Design the axle of a running robot's knee. It turns with the shank inside two bearings in the thigh. Positions in mm along the axis from the limb's mid-plane, outward positive.

- Bearings 25 × 47 × 12, at 17 to 29 and -17 to -29. The worse one carries up to 4 kN.
- A rope pulley with a 26 mm bore, from -15 to 10.5, must be fixed to the axle for good.
- The shank's plate, from 10.5 to 16.5, has a 31 mm bore that must be centred.
- A loose spacer, 25 mm in bore, fills the space from the pulley to the inner bearing.
- A sensor board at -34.5 reads a 6 × 2.5 magnet in the axle's inner end.
- The outer end shows in a boss whose face is at 31.
- Keep it light; the leg swings fast.
- 200 a year, used outdoors.

Everything here is round and on one axis, so the axle is turned from bar. Low mass points to 7075, if it is strong enough. The bore is 16 mm. The pulley grips the axle only from -2.5 outward, so at worst 4 kN on the inner bearing acts 20.5 mm from the grip: 82 N m / 1,495 mm³ = 55 MPa. 7075 stands 160 MPa or so in fatigue, but the edge of a press, where this stress lies, about halves that to 80 MPa. The axle still bears it, so steel would only add weight. Bare 7075 pits outdoors, though, so the turned axle gets a conversion coating all over before assembly, which at 1 µm or less leaves the fits as they are.

The diameters step to suit the order of assembly. A collar of 30.95 mm centres the shank plate, and a 29 mm shoulder beyond it meets the outer bearing. The next 13 mm are 26.08 mm in diameter and press into the pulley by 0.08 mm. The rest of the pulley's length is a sliding fit, which guides the axle in before the press begins. The inner journal has no shoulder, since the spacer sets that bearing.

The inner end stays closed for the magnet, which is bonded in a 6.1 mm pocket and sunk by 1 mm. The outer end stands 1 mm proud of the boss.

The model, in CadQuery:

```python
"""Knee axle, turned from 7075 and then conversion-coated all over."""

import math
import cadquery as cq

SLIP = 0.05
PRESS = 0.04
BOND = 0.05
RING_PRESS = 0.01
RING_PLAY = 0.02
MAGNET_D, MAGNET_H, MAGNET_SUNK = 6, 2.5, 1
KNEE_BEARING = (25, 47, 12)
KNEE_JOURNAL_R = (KNEE_BEARING[0] + RING_PRESS) / 2
KNEE_SHOULDER_R = 14.5
THIGH_IN = 17
THIGH_SPLIT = -3.5
KNEE_BOSS = {1: 31, -1: 34.5}  # faces of the thigh's outer and inner boss; the sensor board sits on the inner one
SHANK_OUT = 16.5
SHANK_CHEEK = 10.5
IDLER_Z = -15.25


def turned(profile):
    """Revolves a profile of (radius, z) about the z axis."""
    return cq.Workplane("XZ").polyline(profile).close().revolve(360, (0, 0), (0, 1))


def broken(profile):
    """A turning profile in which each corner (radius, z, size) has become a chamfer."""
    points = []
    for before, corner, after in zip([profile[-1], *profile], profile, [*profile[1:], profile[0]]):
        if len(corner) == 2:
            points.append(corner)
            continue
        for other in (before, after):
            share = corner[2] / math.dist(corner[:2], other[:2])
            points.append((corner[0] + (other[0] - corner[0]) * share, corner[1] + (other[1] - corner[1]) * share))
    return points


def magnet_end(tail):
    """The end of an aluminium shaft's profile, with the pocket of the sensor magnet."""
    return [((MAGNET_D + 2 * BOND) / 2, tail), ((MAGNET_D + 2 * BOND) / 2, tail + MAGNET_SUNK + MAGNET_H), (0, tail + MAGNET_SUNK + MAGNET_H)]


AXLE_R = 13
AXLE_BORE_R = 8
COLLAR_R = 15.5
KNEE_AXLE_END = 2 - KNEE_BOSS[-1]
KNEE_AXLE = broken([(0, -26), (AXLE_BORE_R, -26), (AXLE_BORE_R, KNEE_BOSS[1] + 1), (KNEE_JOURNAL_R, KNEE_BOSS[1] + 1, 0.8), (KNEE_JOURNAL_R, THIGH_IN), (KNEE_SHOULDER_R, THIGH_IN),
                    (KNEE_SHOULDER_R, SHANK_OUT), (COLLAR_R - SLIP / 2, SHANK_OUT, 0.3), (COLLAR_R - SLIP / 2, SHANK_CHEEK), (AXLE_R + PRESS, SHANK_CHEEK), (AXLE_R + PRESS, THIGH_SPLIT + 1),
                    (AXLE_R - RING_PLAY / 2, THIGH_SPLIT), (AXLE_R - RING_PLAY / 2, IDLER_Z + 0.2, 0.2), (KNEE_JOURNAL_R, IDLER_Z + 0.2), (KNEE_JOURNAL_R, KNEE_AXLE_END, 0.5),
                    *magnet_end(KNEE_AXLE_END)])

result = turned(KNEE_AXLE)
```
